A servo motor drives a long, thin rod in line with it. This piece joins them.

Measured from the shoulder on the motor's shaft:
- motor shaft 11 mm across, ending at 26 mm, with a key 4 mm wide from 4 to 24 mm;
- rod end 11.01 mm across from 27 to 40 mm, where it steps up to 12 mm, with a key 4 mm wide from 28.5 to 38.5 mm. Both keys stand 1.5 mm proud.

The rod is half a metre long and has no bearing at this end, so the joint must also carry it. From 15.5 mm onward a pulley with a 22 mm bore turns round the joint at another speed. Peak torque is 1.8 Nm, reversing, at up to 5,200 rpm. The joint is made up on the bench before it goes into the pulley. 1,000 are needed each year.

A flexible coupling is the usual choice between two shafts, but here the rod has no bearing at this end. A flexible joint would let it drop and whirl. So this is a rigid sleeve, and the motor's bearings carry the rod.

It is turned from C45 with one reamed 11 mm bore right through, which keeps both shafts in line. At 40 mm long it fills the space between the two shoulders. The outside is 20 mm, which leaves 1 mm to the pulley round it and a 4.5 mm wall.

One broached keyway serves both keys. On the shorter key 1.8 Nm makes 327 N, or about 36 MPa on its flank. An M4 set screw over each shaft, a quarter turn from the keys, takes out the play and holds the rod endwise. Both are 4 mm long, so nothing stands out into the narrow gap.

CAD program (CadQuery, mm):

```python
"""Coupling. The shoulder on the motor's shaft is at z = -138, and z runs from the motor toward the rod."""

import cadquery as cq

START, END = -138, -98
HUB = 20
SHAFT = 11
EDGE = 0.5
KEY = (4, 2.5)  # DIN 6885: width, seat depth

# ISO 4026 set screws through the hub's wall onto its shaft
SCREW_SIZE = 4
SCREW_Z = (-125, -104.5)

width, seat = KEY
keyway_reach = SHAFT / 2 - seat + width + 0.2

sleeve = (
    cq.Workplane("XY", origin=(0, 0, START))
    .circle(HUB / 2)
    .circle(SHAFT / 2)
    .extrude(END - START)
    .faces("|Z")
    .edges()
    .chamfer(EDGE)
)

# A hub's keyway, toward +x.
keyway = (
    cq.Workplane("XY", origin=(0, 0, START))
    .center(keyway_reach / 2, 0)
    .rect(keyway_reach, width)
    .extrude(END - START)
)

tapped = (
    cq.Workplane("XZ", origin=(0, HUB / 2, 0))
    .pushPoints([(0, z) for z in SCREW_Z])
    .circle(SCREW_SIZE / 2)
    .extrude((HUB - SHAFT) / 2 + 0.5)
)

result = sleeve.cut(keyway).cut(tapped)
```
